Electronic drives hang on a cabinet's back plate by one such piece at the top and one at the bottom. Dimensions start from the middle of the two screw points on the drive.

- Drive: flat aluminium rear wall, 4 mm thick, with two M3 threads 20 mm apart.
- Cabinet plate: two M5 screws, 45 mm apart, 16 mm outwards from the M3 line. The lower pair is already in the plate, loosely, when the drive is offered up; the upper pair goes in afterwards.
- The drive's case ends as much as 8 mm outwards from the M3 line. A driver must pass it to reach the M5 heads.
- The drive must sit flat against the plate.
- Load: a drive of 1.6 kg, its weight about 75 mm off the plate.
- Width available: 70 mm. Dry cabinet air.
- 16,000 a year.

Since the lower M5 screws are already in place, the holes for them become slots 6.5 mm wide, open at the outer edge. The drive drops behind their heads, then the upper screws are added and all four are tightened. The slots' closed ends lie 15.75 mm from the M3 line, measured to the centre of the arc, so the screws sit close to those ends.

The load is small: about 16 N, and a tipping pull of a few newtons at the top. A flat 2 mm blank of S355 is enough, 61 mm wide, pierced and blanked in one die. It needs no bend.

Sitting flat means no heads towards the plate. The two 3.4 mm holes are countersunk to 6.8 mm on the cabinet's side, which takes 1.7 of the 2 mm. The tab laps 8 mm past the M3 line on the inner side, so it bears on the drive's wall behind the screws. Powder coat protects it.

The model, in CadQuery:

```python
"""Mounting tab. Its origin lies 8 mm outwards from the middle of the two M3 screws; y points outwards, and z from the drive's wall to the cabinet plate."""

import cadquery as cq

TAB_W, TAB_T, TAB_OUT, TAB_LAP, TAB_SLOTS = 61, 2, 14, 16, 45
TAB_HOLES, TAB_HOLE, TAB_SINK = ((-10, -8), (10, -8)), 3.4, 6.8  # countersunk from the cabinet plate's side

half = TAB_W / 2
tab = (
    cq.Workplane("XY")
    .polyline([
        (-half, -TAB_LAP), (half, -TAB_LAP), (half, TAB_OUT - 0.5), (8, TAB_OUT - 0.5),
        (6, TAB_OUT), (-6, TAB_OUT), (-8, TAB_OUT - 0.5), (-half, TAB_OUT - 0.5),
    ])
    .close()
    .extrude(TAB_T)
)
tab = tab.edges("|Z").edges("<Y").fillet(2)
tab = tab.edges("|Z").edges("<X or >X").edges(">Y").fillet(1.2)

slots = (
    cq.Workplane("XY")
    .pushPoints([(-TAB_SLOTS / 2, TAB_OUT), (TAB_SLOTS / 2, TAB_OUT)])
    .slot2D(19, 6.5, 90)
    .extrude(TAB_T)
)
tab = tab.cut(slots)

tab = (
    tab.faces(">Z")
    .workplane(origin=(0, 0, TAB_T))
    .pushPoints(TAB_HOLES)
    .cskHole(TAB_HOLE, TAB_SINK, 90)
)

result = tab
```
